The lower arm of a palletizing robot swings on the shoulder reducer and carries the elbow. Take the centre of the reducer's output face as datum, x toward the elbow and z away from the reducer. The output has a 100 mm spigot, fourteen M16 threads on a 156 mm circle, the first on x, and four 16 mm pins on 216, the first 45 degrees from x toward y. That one is a diamond pin and clocks the arm; the others have play, and bear only if the joint slips. The reducer's body, 310 mm across, reaches back to a wider flange at z -105. At x 1,150 the elbow's eye, 160 mm wide, is centred on z -62 and turns on a 55 mm pin. This pin needs a 70 mm bore on both sides, and four M8 on a 90 mm circle for its 110 mm flange, which seats at z 54. A 76 mm cap on its other end reaches from z -182 to -192. A 75 mm buffer with an M12 stud, seated at x 236, y -74, z -183 and facing +y, ends the backward lean. The drive peaks at 16.7 kN m, and the elbow loads the arm lengthwise with 106 kN. Indoors, dusty; 300 a year.

The arm must be stiff in bending and twist and step back 62 mm from reducer to elbow. A hollow box does both. At 300 a year I sand-cast it in ductile iron round cores, with 24 mm walls.

Near the hub, at x 190, the box is about 278 x 135 mm. The drive's peak leaves 13.9 kN m there, which is about 15 MPa with the corners bevelled as drawn, and the lengthwise 106 kN adds about 20. So stiffness rules, and the section can taper toward the elbow.

The hub is a cup over the reducer's body, so the arm lies close to the turntable. Its floor is 26 mm thick under the M16 heads. The far end is a fork with a 170 mm slot, 5 mm clear on each side of the eye. Cheeks on both sides support the pin at both ends.

Two round windows hold the core and let the sand out; plugs close them. A rib about 33 mm wide runs along that face. A solid lug beside the hub carries the buffer, which sees 16.7 / 0.236 = 71 kN.

CAD program (build123d, mm):

```python
"""Lower arm. z = 0 lies 165 mm behind the reducer's output face, so z here is the brief's z + 165."""

import functools
import math
from collections import namedtuple
from build123d import *

LOWER_ARM = 1150
DRAFT = math.tan(math.radians(1.5))
STOCK = 3  # on machined faces of castings
LEAD = 1  # lead-in chamfer
PRINT = 50  # core prints beyond a casting
CLEAR = {3: 3.4, 4: 4.5, 5: 5.5, 6: 6.6, 8: 9, 10: 11, 12: 13.5, 16: 17.5, 20: 22}  # ISO 273
Ring = namedtuple("Ring", "count circle screw start")
Reducer = namedtuple("Reducer", "flange thick pilot deep body output high spigot case_bolts output_bolts pins wall inlet outlet ratio")
SHOULDER_GEAR = Reducer(370, 35, 310, 25, 310, 250, 140, 100, Ring(16, 340, 12, 11.25), Ring(14, 156, 16, 0), Ring(4, 216, 16, 45), 50, -112, 13, 171)
PINS, PIN_ROOM = {10: 30, 12: 40, 16: 40}, 0.5  # hardened pins: diameter and length; a drive pin's room in its hole
Pivot = namedtuple("Pivot", "journal root seat width cup cone depth core track seal eye gap flange rim reach bolts screw bolt tail cap")
BIG = Pivot(55, 2, 100, 35, 27, 35, 47, 86, 70, 10, 160, 5, 110, 14, 36, Ring(4, 90, 8, 45), 20, 16, 52, 10)
FORK_CAP, CAP_FLOAT = 76, 1  # a fork pin's cap, and its room in the cheek's recess
FORK_R = 73
FORK_HALF = 130
CROTCH = 115
SHOULDER_SEAT = 25
LEAN_BUFFER = (75, 50, 12, 20)
ARM_ROWS = [(0, -186, 150, 72, 208, 16, 84, 44), (190, -202, 76, 70, 205, 22, 62, 40), (380, -194, 22, 42, 195, 24, 44, 32), (570, -178, 6, 24, 187, 24, 36, 28),
            (760, -156, 14, 16, 190, 24, 32, 26), (950, -124, 42, -10, 214, 20, 28, 24), (1140, -66, 64, -20, 226, 16, 24, 22)]
ARM_WALL, ARM_PARTING, ARM_FORK = 24, 125, 103
HUB_R, HUB_RIM, HUB_FACE, HUB_FLOOR, HUB_POCKET = 196, 66, 216, 26, 190
HUB_SEAT = SHOULDER_SEAT + SHOULDER_GEAR.high
HUB_COVER, HUB_SCREWS = (222, 3), Ring(6, 206, 6, 0)
ARM_WINDOWS = [(420, -85, 24), (850, -62, -10)]  # for the core: x, y, face
ARM_RIB, ARM_RIB_LINE = 40, [(420, -85, 32), (570, -82, 17), (760, -71, 8), (850, -62, -1), (990, -40, -21)]  # along the windows' face, toward -z: its width at the parting; x, y, crest
WINDOW_PLUG = (62, 74, 12)
LEAN_LUG, LUG_BUFFER = (196, 276, -160, -70, -58), (236, -18)  # the rear stop: x and y from and to, its end; the buffer's x and z
LOW = (Align.CENTER, Align.CENTER, Align.MIN)
ORIGIN = [(0, 0)]


def polar(r, angle, at=(0, 0)):
    return (at[0] + r * math.cos(math.radians(angle)), at[1] + r * math.sin(math.radians(angle)))


def around(ring, at=(0, 0)):
    return [polar(ring.circle / 2, ring.start + 360 * k / ring.count, at) for k in range(ring.count)]


def oblong(x0, x1, y0, y1, r):
    return [(x1 - r, y0 + r, r), (x1 - r, y1 - r, r), (x0 + r, y1 - r, r), (x0 + r, y0 + r, r)]


def belt(circles, z=0, inset=0):
    """The outline of a belt laid anticlockwise round circles (x, y, r); a negative r is a hollow."""
    circles = [(x, y, r - inset) for x, y, r in circles]
    pairs = list(zip(circles, circles[1:] + circles[:1]))
    leaves = [math.degrees(math.atan2(b[1] - a[1], b[0] - a[0]) - math.acos((a[2] - b[2]) / math.dist(a[:2], b[:2]))) for a, b in pairs]
    edges = []
    for k, (a, b) in enumerate(pairs):
        wrap = (leaves[k] - leaves[k - 1]) % 360 - 360 * (a[2] < 0)
        edges.append(Edge.make_three_point_arc(*[(*polar(a[2], leaves[k] - wrap * t, a), z) for t in (1, 0.5, 0)]))
        edges.append(Edge.make_line((*polar(a[2], leaves[k], a), z), (*polar(b[2], leaves[k], b), z)))
    return Wire(edges)


def slab(circles, z0, z1, parting, low=0, high=0):
    """A cast body from z0 to z1, drafted away from the parting; low and high round its two rims."""
    levels = [z0, parting, z1] if z0 < parting < z1 else [z0, z1]
    with BuildPart() as body:
        add(Solid.make_loft([belt(circles, z, abs(z - parting) * DRAFT) for z in levels], ruled=True))
        for end, r in ((0, low), (-1, high)):
            if r:
                fillet(body.edges().group_by(Axis.Z)[end], r)
    return body.part


def boss(at, r, z0, z1, parting, low=0, high=0):
    """A round cast body, drafted and rounded like a slab."""
    levels = [z0, parting, z1] if z0 < parting < z1 else [z0, z1]
    with BuildPart() as body:
        with BuildSketch(Plane.XZ) as half:
            Polygon((0, z0), *[(r - abs(z - parting) * DRAFT, z) for z in levels], (0, z1), align=None)
            for end, edge in ((0, low), (-1, high)):
                if edge:
                    fillet(half.vertices().group_by(Axis.Y)[end].sort_by(Axis.X)[-1], edge)
        revolve(axis=Axis.Z)
    return Pos(*at[:2]) * Rot(0, 0, 200) * body.part


def beam(rows, parting, wall=0):
    """A cast beam lofted through rounded sections; with a wall, the room inside it."""
    with BuildPart() as body:
        for x, y0, y1, z0, z1, r, *bevel in rows:
            y0, y1, z0, z1 = y0 + wall, y1 - wall, z0 + wall, z1 - wall
            under, over = (parting - z0) * DRAFT * 1.3, (z1 - parting) * DRAFT * 1.3
            right = [(y1 - over, z1), (y0 + over, z1)]
            if bevel:
                wide, deep = (size - wall / 3 for size in bevel)
                right = [(y1 - over, z1 - deep), (y1 - wide, z1), (y0 + wide, z1), (y0 + over, z1 - deep)]
            with BuildSketch(Plane.YZ.offset(x)) as section:
                Polygon((y0, parting), (y0 + under, z0), (y1 - under, z0), (y1, parting), *right, align=None)
                fillet([v for v in section.vertices() if abs(v.Y - parting) > 1], max(r - wall, 8))
        loft()
    return body.part


def turned(*profile, mode=Mode.ADD):
    """Revolves a closed profile of (diameter, z) about Z."""
    with BuildSketch(Plane.XZ) as half:
        Polygon(*[(d / 2, z) for d, z in profile], align=None)
    revolve(half.sketch, axis=Axis.Z, mode=mode)


def rounds(points, d, z0, z1, on=Plane.XY, mode=Mode.ADD):
    with Locations(*[on.location * Pos(x, y, min(z0, z1)) for x, y in points]):
        Cylinder(d / 2, abs(z1 - z0), align=LOW, mode=mode)


def holes(points, d, z0, z1, on=Plane.XY):
    rounds(points, d, z0, z1, on, Mode.SUBTRACT)


def bore(points, d, mouth, floor, on=Plane.XY):
    """A bore with a lead-in at its mouth."""
    out = math.copysign(LEAD, mouth - floor)
    with BuildPart() as cutter:
        turned((0, floor), (d, floor), (d, mouth - out), (d + 3 * LEAD, mouth + out / 2), (0, mouth + out / 2))
    add([on.location * Pos(*at) * cutter.part for at in points], mode=Mode.SUBTRACT)


def thread_depth(screw):
    return 2 * screw + 4


def pin_depth(d):
    return PINS[d] / 2 + 2


def pin_sizes(ring):
    """Places and diameters of the holes that go over an output's pins: the diamond pin's, then the others."""
    first, *others = around(ring)
    return [([first], ring.screw), (others, ring.screw + PIN_ROOM)]


def pin_holes(ring, face, side):
    for points, d in pin_sizes(ring):
        holes(points, d, face, face + side * pin_depth(ring.screw))


def stud_depth(buffer):
    return buffer[3] + 3


def stud_holes(seats, buffer):
    for seat in seats:
        holes(ORIGIN, buffer[2], 1, -stud_depth(buffer), seat)


def drafted(frame, at, side, pull):
    """The plane of a cast wall at a point of the frame: it looks along Y to this side, and leans back along Z toward the pull."""
    return Plane(frame * Plane(at, x_dir=(1, 0, 0), z_dir=(0, side, pull * DRAFT)).location)


def pin_seat(at, pivot, near, face, end):
    """Recess, bore and tapped holes for a flanged pin."""
    seat = near + pivot.reach
    bore([at], pivot.flange + 2, face, seat)
    bore([at], pivot.track, seat, end)
    holes(around(pivot.bolts, at), pivot.bolts.screw, seat, seat - thread_depth(pivot.bolts.screw))


LUG_SEAT = drafted(Pos(), (LUG_BUFFER[0], LEAN_LUG[3] - (ARM_PARTING - LUG_BUFFER[1]) * DRAFT, LUG_BUFFER[1]), 1, -1)  # on the lower arm


def fork_core(at, middle, parting, crotch=CROTCH):
    gap, end = BIG.eye / 2 + BIG.gap, FORK_HALF + PRINT
    with BuildPart() as core:
        add(boss(at, crotch, middle - gap, middle + gap, parting, 10, 10))
        add(boss(at, BIG.track / 2 - 1, middle - end, middle + end, parting))
    return core.part


CAP_RECESS = (FORK_CAP + 2 * CAP_FLOAT, BIG.cap + CAP_FLOAT)


def fork_bores(at, middle):
    face, (recess, deep) = middle - FORK_HALF, CAP_RECESS
    pin_seat(at, BIG, middle + BIG.eye / 2, middle + FORK_HALF, middle)
    bore([at], recess, face, face + deep)
    bore([at], BIG.track, face + deep, middle)


@functools.cache
def lower_arm_skin():
    with BuildPart() as hub:
        with BuildSketch(Plane.XZ.rotated((0, 0, 200))) as half:
            land = HUB_COVER[0] / 2 + 4
            Polygon((0, HUB_RIM), (HUB_R - 2, HUB_RIM), (HUB_R, ARM_PARTING), (HUB_R - 2, HUB_SEAT + 12), (land + 0.2, HUB_FACE - 2),
                    (land, HUB_FACE + STOCK), (0, HUB_FACE + STOCK), align=None)
            fillet(half.vertices().filter_by_position(Axis.Y, HUB_SEAT, HUB_SEAT + 20), 16)
            fillet(half.vertices().group_by(Axis.Y)[0].sort_by(Axis.X)[-1], 4)
        revolve(axis=Axis.Z)
    with BuildPart() as skin:
        add(hub.part)
        add(beam(ARM_ROWS, ARM_PARTING))
        add(beam([(x, y - ARM_RIB / 2, y + ARM_RIB / 2, crest, ARM_PARTING + 20, 8) for x, y, crest in ARM_RIB_LINE], ARM_PARTING))
        add([boss((LOWER_ARM, 0), FORK_R + 2, ARM_FORK - FORK_HALF, ARM_FORK + FORK_HALF, ARM_PARTING, 5, 5),
             slab(oblong(*LEAN_LUG[:4], 12), LEAN_LUG[4], ARM_PARTING - 10, ARM_PARTING, low=5),
             *(boss(at, WINDOW_PLUG[1] / 2 + 7, at[2], at[2] + 30, at[2] + 30, low=4) for at in ARM_WINDOWS)])
        add(boss((0, 0), HUB_POCKET / 2, HUB_SEAT + HUB_FLOOR + STOCK, HUB_FACE + 5, HUB_FACE + 5), mode=Mode.SUBTRACT)
    return skin.part


@functools.cache
def lower_arm_cores():
    with BuildPart() as room:
        add(beam(ARM_ROWS, ARM_PARTING, ARM_WALL))
        holes(ORIGIN, 2 * HUB_R - 12, 0, 300)
        holes([(LOWER_ARM, 0)], 2 * (CROTCH + ARM_WALL), -100, 300)
        add([boss(at, WINDOW_PLUG[0] / 2 + 1, at[2] - PRINT, at[2] + 60, at[2] + 60) for at in ARM_WINDOWS])
    with BuildPart() as cup:
        add(boss((0, 0), SHOULDER_GEAR.body / 2 + 8, HUB_RIM - PRINT, HUB_SEAT - STOCK, ARM_PARTING, high=8))
        add(boss((0, 0), SHOULDER_GEAR.spigot / 2 - 2, ARM_PARTING, HUB_FACE + PRINT, ARM_PARTING))
    return [room.part, cup.part, fork_core((LOWER_ARM, 0), ARM_FORK, ARM_PARTING)]


gear, floor = SHOULDER_GEAR, HUB_SEAT + HUB_FLOOR
with BuildPart() as arm:
    add(lower_arm_skin())
    add(lower_arm_cores(), mode=Mode.SUBTRACT)
    holes(ORIGIN, gear.output + 6, HUB_SEAT - STOCK, HUB_SEAT)
    holes(ORIGIN, HUB_POCKET - 6, floor, floor + STOCK)
    holes(ORIGIN, HUB_COVER[0] + 10, HUB_FACE, HUB_FACE + STOCK)
    bore(ORIGIN, gear.spigot, HUB_SEAT, floor)
    holes(around(gear.output_bolts), CLEAR[16], HUB_SEAT, floor)
    pin_holes(gear.pins, HUB_SEAT, 1)
    holes(around(HUB_SCREWS), 6, HUB_FACE, HUB_FACE - thread_depth(6))
    fork_bores((LOWER_ARM, 0), ARM_FORK)
    stud_holes([LUG_SEAT], LEAN_BUFFER)

result = arm.part
```
